Between the top race of a bicycle's headset and its locknut goes a washer that must not turn on the steerer. It also holds the end of the front brake cable's housing.

From the steering axis: the steerer is 25 mm across with a flat 11.8 mm behind the axis, which runs the full height of your part. The race below supports it out to a radius of 18.5 mm. The locknut above is 33 mm across. The cable comes down 28 mm ahead of the axis, through an M6 adjuster that screws into your part and is locked by a nut 10 mm across flats. The housing pushes the adjuster down with up to 1.5 kN.

It is in full view and in the rain. Make 30,000 a year.

I treat the washer as a short bracket. The cable's push acts 28 − 18.5 = 9.5 mm beyond the race's support, where the plate is 23.3 mm wide. At 4 mm thick, 1.5 kN bends it to 229 MPa; at 3 mm it would reach 408 MPa, above the 355 MPa yield of S355. So it is 4 mm S355 strip.

The outline is a 36 mm disc drawn out in straight flanks to a nose of 7 mm radius. The nose gives the 10 mm locknut a full seat and holds the M6 thread.

The hole follows the steerer and its flat with 0.15 mm of play, so the washer slides on by hand but can't swing round with the nut or the cable.

One stroke pierces and blanks it. The M6 hole is drilled and tapped afterwards, and chrome suits its place in view.

CAD program (FreeCAD, mm):

```python
"""Keyed washer."""

import math

import FreeCAD as App
import Part
from FreeCAD import Vector


def sin(angle):
    return math.sin(math.radians(angle))


def cos(angle):
    return math.cos(math.radians(angle))


STEERER_D = 25
STEERER_FLAT = 11.8
KEY_WASHER_T = 4
HEAD_NUT_D = 33
ADJUSTER_D = 6
HANGER_X = 28
HANGER_R = 7

# its nose is the hanger of the front brake's cable
r = HEAD_NUT_D / 2 + 1.5
lean = math.degrees(math.acos((r - HANGER_R) / HANGER_X))
flank = [(x + size * cos(lean), size * sin(lean)) for x, size in ((0, r), (HANGER_X, HANGER_R))]
(x0, y0), (x1, y1) = flank

outline = Part.Wire([
    Part.LineSegment(Vector(x0, y0, 0), Vector(x1, y1, 0)).toShape(),
    Part.Arc(Vector(x1, y1, 0), Vector(HANGER_X + HANGER_R, 0, 0), Vector(x1, -y1, 0)).toShape(),
    Part.LineSegment(Vector(x1, -y1, 0), Vector(x0, -y0, 0)).toShape(),
    Part.Arc(Vector(x0, -y0, 0), Vector(-r, 0, 0), Vector(x0, y0, 0)).toShape(),
])
washer = Part.Face(outline).extrude(Vector(0, 0, KEY_WASHER_T))

adjuster_hole = Part.makeCylinder(ADJUSTER_D / 2, KEY_WASHER_T, Vector(HANGER_X, 0, 0))

steerer_r = STEERER_D / 2 + 0.15
flat_x = -STEERER_FLAT - 0.15
flat_y = math.sqrt(steerer_r**2 - flat_x**2)
steerer_outline = Part.Wire([
    Part.Arc(Vector(flat_x, -flat_y, 0), Vector(steerer_r, 0, 0), Vector(flat_x, flat_y, 0)).toShape(),
    Part.LineSegment(Vector(flat_x, flat_y, 0), Vector(flat_x, -flat_y, 0)).toShape(),
])
steerer_hole = Part.Face(steerer_outline).extrude(Vector(0, 0, KEY_WASHER_T))

result = washer.cut(adjuster_hole).cut(steerer_hole)
Part.show(result)
```
